Please design the rear closure of the motor housing on a powered artificial hand, 13 a year. Datum is the end face of the housing sleeve.

The sleeve is 24 mm outside, with an internal M22 × 0.75 thread 5.5 mm deep. Inside it a 16 mm motor reaches 9 mm past the datum, and its terminals reach 11 mm. A 1.7 mm cable lies against the motor's side.

The closure carries the supply socket on the axis. The socket has an M10 × 0.75 nose, 4.2 mm long in front of a 12.4 mm flange that sits inside. Its body reaches 2.5 mm behind the flange's front. A 2 mm thick ring nut, 13 mm across, holds it from outside.

There is room 30 mm across and 34 mm beyond the datum. The only load is the pull of the plug. It meets sweat and damp air, the clinic must be able to open it, and every gram counts.

This is a round, lightly loaded cover, so it is turned from 6061-T6 bar and black anodised. It screws into the sleeve with 3.2 mm of M22 × 0.75, and its 24 mm outside continues the sleeve's.

The end wall is 2 mm thick. With the 2 mm nut that uses 4 of the socket nose's 4.2 mm. Its inner face lies 14.5 mm from the datum, so the socket's body ends at 12 mm, 1 mm clear of the motor terminals. The hole is 10.1 mm, which lets the cap turn round the socket while the leads stay still, as long as the ring nut is off. So the nut goes on last and comes off first: left tight, it would take the socket round with the cap and wind up the leads by six turns.

The bore is 20.1 mm, to pass motor and cable. Behind the thread it opens to 22 mm over 12.5 mm of length, which saves about 2 g and leaves a 1 mm wall. The thinnest place is the thread relief, with 0.45 mm left. It carries only the plug's pull, but the cap must be tightened by hand and not with a wrench.

The model, in OpenSCAD:

```openscad
// End cap. z = 0 is its shoulder.

$fn = 96;

HOUSING_D = 24;
HOUSING_THREAD = 22;
HOUSING_BORE = 20.1;
BANDS = [16, 25, 46, 62.5];
THREAD_LENGTH = 4.5;
RELIEF = [0.5, 1.3];
CAP_CHAMFER = 1.5;
HOLLOW_D = 22;
CAP_HOLLOW = [1, 13.5];
SOCKET_HOLE = 10.1;
CAP_WALL = 2;

length = BANDS[3] - BANDS[2];
r = HOUSING_D / 2;
thread = HOUSING_THREAD / 2;
bore = HOUSING_BORE / 2;

module upright(x, y, d, z0, z1) {
    translate([x, y, z0])
        cylinder(d = d, h = z1 - z0);
}

module lathe(outline) {
    rotate_extrude()
        polygon(outline);
}

difference() {
    lathe([
        [bore, -THREAD_LENGTH],
        [thread - 0.4, -THREAD_LENGTH],
        [thread, 0.4 - THREAD_LENGTH],
        [thread, -RELIEF[1]],
        [thread - RELIEF[0], -RELIEF[1]],
        [thread - RELIEF[0], 0],
        [r, 0],
        [r, length - CAP_CHAMFER],
        [r - CAP_CHAMFER, length],
        [SOCKET_HOLE / 2, length],
        [SOCKET_HOLE / 2, length - CAP_WALL],
        [bore, length - CAP_WALL]
    ]);
    upright(0, 0, HOLLOW_D, CAP_HOLLOW[0], CAP_HOLLOW[1]);
}
```
